A short transducer mast on a submersible's domed tower needs stiffening against a snagged handling line, taken as 1 kN at the transducer in the plane of the mast's lean. The dome has a 360 mm outside radius, and its centre is the datum. The mast is a 33.7 × 3.2 mm steel tube, 250 mm long. Its axis leaves the dome 20° above the level plane and leans outward 15° from vertical, and the transducer's middle is 302 mm along it. A hatch ring of 248 mm radius round the dome's vertical axis must stay clear. The brace lives in sea water and spray; one is made a year.

Unbraced, the mast's foot would take 1000 × 0.302 = 302 N m, or 141 MPa in a tube with a section modulus of 2140 mm³. The tube would survive that, but its small weld on the dome would see every knock. Holding the tube at 225 mm leaves a 77 mm lever and about 36 MPa above the brace.

A flat gusset in the plane of the lean does this with one piece. It is laser-cut from 6.35 mm S355, the same family of steel as the tube, so it welds simply and is painted with the tower.

One edge follows the tube from 110 to 225 mm up. The foot is cut to the dome's curve and lands on it for about 56 mm. The plate sits on the inner side of the mast and stays outside the hatch ring's radius. The open corner below it lets water drain and leaves the mast's foot free to weld all round.

CAD program (CadQuery, mm):

```python
"""Mast brace. Drawn as (out, up) from the dome's centre."""

import math
import cadquery as cq


def sin(degrees):
    return math.sin(math.radians(degrees))


def cos(degrees):
    return math.cos(math.radians(degrees))


def polar(r, degrees, about=(0, 0)):
    return about[0] + r * cos(degrees), about[1] + r * sin(degrees)


def leg(hypotenuse, other):
    return math.sqrt(hypotenuse ** 2 - other ** 2)


GAP = 0.2  # root gap of a fitted weld
T_WALL = 6.35
STRUT_TUBE = (33.7, 3.2)
TOWER_R = 360
MAST_FOOT = 20
MAST_LEAN = 15
MAST_L = 250

MAST_ROOT = leg(TOWER_R, STRUT_TUBE[0] / 2 - STRUT_TUBE[1]) + GAP / 2

foot = polar(STRUT_TUBE[0] / 2, 180 - MAST_LEAN, polar(MAST_ROOT, MAST_FOOT))
low, high = (polar(run, 90 - MAST_LEAN, foot) for run in (110, MAST_L - 25))
brace = (
    cq.Workplane("XY")
    .polyline([low, high, polar(14, 180 - MAST_LEAN, high), polar(TOWER_R - 10, 40), polar(TOWER_R - 10, 31)])
    .close()
    .extrude(T_WALL)
    .cut(cq.Workplane("XY").circle(TOWER_R + GAP).extrude(T_WALL))
)

result = brace
```
